Inside a robot's base, a 19 mm cable bundle comes from two sockets in a removable rear panel. It has to be held at one point well inside, and it must come out together with the panel. Origin: the panel's inner face, on the line of the holes, at the height of the clip's seat.

- Panel holes: two for M4, 17 and 33 mm up.
- Clip: a cushioned P-clip with an M5 screw, 131 mm in, hanging from a seat that faces down.
- Socket inserts stand 9 mm into the base, 13 mm to one side of the line and 15 mm to the other.
- Pull of the bundle as the robot turns: 20 N up or down at the clip.
- No sharp edges near the wires.
- 200 a year.

The clip sits far from the panel, so I need a short cantilever: an L-shaped strip, laser-cut and folded once from 3.04 mm mild steel, then zinc-plated.

The width is 20 mm, because the strip stands between the socket inserts. That leaves 3 mm on one side and 5 mm on the other. The upright leg is 41 mm high and takes both M4 screws one above the other, which stops the strip from turning. The long leg reaches 141 mm in, 10 mm past the clip's hole, and its underside is the clip's seat.

At 20 N the leg bends with 20 × 129.5 = 2,590 N mm. The weakest place is the lower screw hole, where 15.5 mm of width remain: 2,590 / (15.5 × 3.04² / 6) = 108 MPa, under half of the yield strength. The clip's end gives about 2 mm, which a bundle of wires doesn't notice. The blank is tumbled before plating, so its edges can't cut a wire.

The part in build123d (millimetres):

```python
"""Harness support, drawn in the base's coordinates: the panel's inner face is at x = 243, the line of the holes at y = -12
and the clip's seat at z = 53. The long leg runs toward -x, and z points up."""

import math
from typing import NamedTuple
from build123d import *

class Cut(NamedTuple):
    """A machined feature. Places and outlines give the two coordinates other than that of `up`, in xyz order."""

    name: str
    kind: str  # face, pocket: an outline; seat, fit, groove: a round recess; mouth: a chamfer on one; channel: a ring between two diameters; drill, sink, ream, index, tap, tap through, tap port: holes
    up: str  # the side that it opens to
    top: float
    floor: float
    size: object  # a diameter, or the corners (u, v, radius) of an outline
    at: tuple = ((0, 0),)


def grid(us, vs):
    return [(u, v) for u in us for v in vs]


def pair(half, centre=0):
    return (centre - half, centre + half)


def rect(u0, u1, v0, v1, radius=0):
    return [(u0, v0, radius), (u1, v0, radius), (u1, v1, radius), (u0, v1, radius)]


def turned_to(points, centre, angle):
    c, s = math.cos(math.radians(angle)), math.sin(math.radians(angle))
    return [(centre[0] + u * c - v * s, centre[1] + u * s + v * c, *rest) for u, v, *rest in points]


PITCH = {3: 0.5, 4: 0.7, 5: 0.8, 6: 1.0, 8: 1.25, 10: 1.5, 12: 1.75, 16: 2.0}  # ISO 261, coarse
CLEAR = {3: 3.4, 4: 4.5, 5: 5.5, 6: 6.6, 8: 9, 10: 11, 16: 18}  # ISO 273
LEAD_IN = 0.5
STRIP = 3.04
BOX_END = 243
BASE_CLIP_SEAT = 53
BASE_CLIP_SCREW = (112, -12)
SUPPORT_Y, SUPPORT_BOLTS = pair(10, BASE_CLIP_SCREW[1]), grid([BASE_CLIP_SCREW[1]], [70, 86])
SUPPORT_SECTION = [(BOX_END - STRIP / 2, 94), (BOX_END - STRIP / 2, BASE_CLIP_SEAT + STRIP / 2),
    (BASE_CLIP_SCREW[0] - 10, BASE_CLIP_SEAT + STRIP / 2)]
SUPPORT_CUTS = [
    Cut("foot screws", "drill", "+X", BOX_END, BOX_END - STRIP, CLEAR[4], SUPPORT_BOLTS),
    Cut("clip screw", "drill", "-Z", BASE_CLIP_SEAT, BASE_CLIP_SEAT + STRIP, CLEAR[5], [BASE_CLIP_SCREW])]
SKETCH_PLANE = {"X": Plane.YZ, "Y": Plane.XZ, "Z": Plane.XY}


def spot(axis, level, u=0, v=0):
    return Vector({"X": (level, u, v), "Y": (u, level, v), "Z": (u, v, level)}[axis[-1]])


def way(up):
    return spot(up, -1 if up[0] == "-" else 1)


def facing(up, level, at=(0, 0), turn=0):
    """The place on a face whose z axis points to the side `up`."""
    return Plane(spot(up, level, *at), x_dir=spot(up, 0, 1, 0), z_dir=way(up)).location * Rot(0, 0, turn)


def rounded_path(corners, closed=True):
    """Straight lines through corners (u, v, radius), joined by tangent arcs."""
    points, stations = [Vector(c[0], c[1]) for c in corners], []
    for k, (corner, here) in enumerate(zip(corners, points)):
        radius = corner[2] if len(corner) > 2 else 0
        if not radius:
            stations.append((here, None, here))
            continue
        back, on = (points[k - 1] - here).normalized(), (points[(k + 1) % len(points)] - here).normalized()
        half = math.radians(back.get_angle(on)) / 2
        reach = radius / math.tan(half)
        stations.append((here + back * reach, here + (back + on).normalized() * (radius / math.sin(half) - radius), here + on * reach))
    edges = []
    for k, (start, middle, end) in enumerate(stations):
        if (k or closed) and (start - stations[k - 1][2]).length > 1e-6:
            edges.append(Edge.make_line(stations[k - 1][2], start))
        if middle is not None:
            edges.append(Edge.make_three_point_arc(start, middle, end))
    return Wire(edges)


def outline(size, centre=(0, 0)):
    """A sketch: a circle of that diameter, or an outline through those corners."""
    if isinstance(size, (Face, Sketch)):
        return size
    if isinstance(size, list):
        face = Face(rounded_path(turned_to(size, centre, 0)))
        return face if face.normal_at().Z > 0 else outline(size[::-1], centre)
    with BuildSketch() as sketch:
        with Locations(centre):
            Circle(size / 2)
    return sketch.face()


def pad(size, axis, start, end, centre=(0, 0), draft=0, edge=0):
    """An outline extruded along an axis from one level to another, with draft and a rounded far edge."""
    with BuildPart() as feature:
        extrude(outline(size, centre), amount=abs(end - start), dir=(0, 0, 1), taper=draft)
        if edge:
            fillet(feature.faces().sort_by(Axis.Z)[-1].outer_wire().edges(), edge)
        if SKETCH_PLANE[axis[-1]].z_dir.dot(spot(axis, end - start)) < 0:
            mirror(about=Plane.XY, mode=Mode.REPLACE)
    return Pos(spot(axis, start)) * SKETCH_PLANE[axis[-1]].location * feature.part


def revolved(profile, axis="Z", centre=(0, 0)):
    """A profile of (radius, level, corner radius) turned about an axis."""
    with BuildPart() as feature:
        revolve(Plane.XZ * outline(profile), Axis.Z)
    return facing("+" + axis, 0, centre, 0 if axis == "Z" else 20) * feature.part


def band(corners, width):
    """The corners of an outline of even width along an open path."""
    points = [Vector(c[0], c[1]) for c in corners]
    legs = [(b - a).normalized() for a, b in zip(points, points[1:])]
    left, right = [], []
    for corner, point, before, after in zip(corners, points, [legs[0], *legs], [*legs, legs[-1]]):
        mitre = Vector(0, 0, width / 2).cross(before + after) / (1 + before.dot(after))
        radius, hand = corner[2] if len(corner) > 2 else 0, math.copysign(width / 2, before.cross(after).Z)
        left.append((point.X + mitre.X, point.Y + mitre.Y, radius and radius - hand))
        right.append((point.X - mitre.X, point.Y - mitre.Y, radius and radius + hand))
    return right + left[::-1]


def folded(section, thickness, axis, start, end):
    """Sheet bent along its middle line `section`, with an inside radius of one thickness."""
    corners = [(*p, 1.5 * thickness if 0 < k < len(section) - 1 else 0) for k, p in enumerate(section)]
    return pad(band(corners, thickness), axis, start, end)


def drill_to_ream(size):
    return round(size - (0.5 if size > 13 else 0.3), 1)


def thread_depth(cut):
    return cut.size + 4 if cut.kind == "tap port" else abs(cut.top - cut.floor)


def cutter(cut):
    """The room that a round cut takes, with its mouth on z = 0."""
    depth = abs(cut.top - cut.floor)
    if cut.kind == "channel":
        return revolved(rect(cut.size[0] / 2, cut.size[1] / 2, -depth, 0))
    r = cut.size / 2
    if cut.kind == "mouth":
        return revolved([(0, 0), (r + LEAD_IN, 0), (r - 2 * LEAD_IN, -3 * LEAD_IN), (0, -3 * LEAD_IN)])
    wall = [(r + LEAD_IN, 0), (r, -LEAD_IN), (r, -depth)] if cut.kind == "fit" else [(r, 0), (r, -depth)]
    if cut.kind == "tap":
        pitch = PITCH[cut.size]
        wall += [(r - pitch / 2, -depth), (r - pitch / 2, -depth - 2 * pitch)]
    if cut.kind == "tap port":  # a drilled passage, threaded at its mouth
        passage = r - PITCH[cut.size] / 2
        wall = [(r, 0), (r, -thread_depth(cut)), (passage, -thread_depth(cut)), (passage, -depth)]
    if cut.kind == "ream":
        wall += [(drill_to_ream(cut.size) / 2, z) for z in (-depth, -depth - 1)]
    return revolved([(0, 0), *wall, (0, wall[-1][1])])


def machine(cuts):
    """Takes the cuts out of the part that is being built."""
    drilled = []
    for cut in cuts:
        if isinstance(cut.size, list):
            add(pad(cut.size, cut.up, cut.top, cut.floor), mode=Mode.SUBTRACT)
            continue
        room = cutter(cut)
        rooms = [facing(cut.up, cut.top, at) * room for at in cut.at]
        if cut.kind in ("seat", "fit", "groove", "channel", "mouth"):
            add(rooms, mode=Mode.SUBTRACT)
        else:
            drilled += rooms
    if drilled:
        add(drilled, mode=Mode.SUBTRACT)


section = SUPPORT_SECTION
thickness = STRIP
axis = "Y"
ends = SUPPORT_Y
cuts = SUPPORT_CUTS

with BuildPart() as piece:
    add(folded(section, thickness, axis, *ends))
    machine(cuts)

result = piece.part
```
